- Closes each end of a welded track carriage, under its deck. One design should serve both ends.
- Datum: the deck's underside, at the middle of its end edge. The outer face is flush with that edge.
- Sideways it meets two roller plates whose inner faces are 980 mm apart.
- At one end a striker block, 280 mm wide and 40 mm thick, is welded below it in the middle. The striker's top is 80 mm below the deck.
- At the other end a drive shelf, 20 mm thick and 680 mm wide, butts against its outer face, with the shelf's top 45 mm below the deck and its middle 120 mm to one side. Ribs under the shelf pass below the 80 mm level.
- Worst load: 35 kN along the track, 125 mm below the deck, when the carriage hits its buffer at full speed.
- Wet, abrasive surroundings; painted.
- 200 a year.

This is a plain stiffener that has to pass a buffer blow into the deck, so I cut it from 20 mm S235 plate and weld it in. No machining is needed.

It is 980 mm long to fill the gap between the roller plates, and 80 mm deep so that the striker can be welded straight to its lower edge.

The blow bends it by 35,000 × 125 = 4.4 kN m at the deck. Spreading at 45° from the striker, that acts on about 440 mm of plate: 4.4 × 10⁶ / (440 × 20² / 6) = 150 MPa, below the 225 at which S235 yields in this thickness.

The lower edge is straight, as nothing passes through the plate at either end. So the shelf's weld runs its full 680 mm, of which a notch 120 mm wide and 52 mm deep beside the striker would take 120. Turned round, the same plate fits the opposite end.

The part in CadQuery (millimetres):

```python
"""Carriage end. The origin is the middle of the inner face; y runs up toward the deck and z toward the outer face, so the brief's datum is at (0, 40, 20)."""

import cadquery as cq

ROLLER_PLATE_Y = 490
CARRIAGE_END = (2 * ROLLER_PLATE_Y, 80, 20)

result = cq.Workplane("XY").box(*CARRIAGE_END, centered=(True, True, False))
```
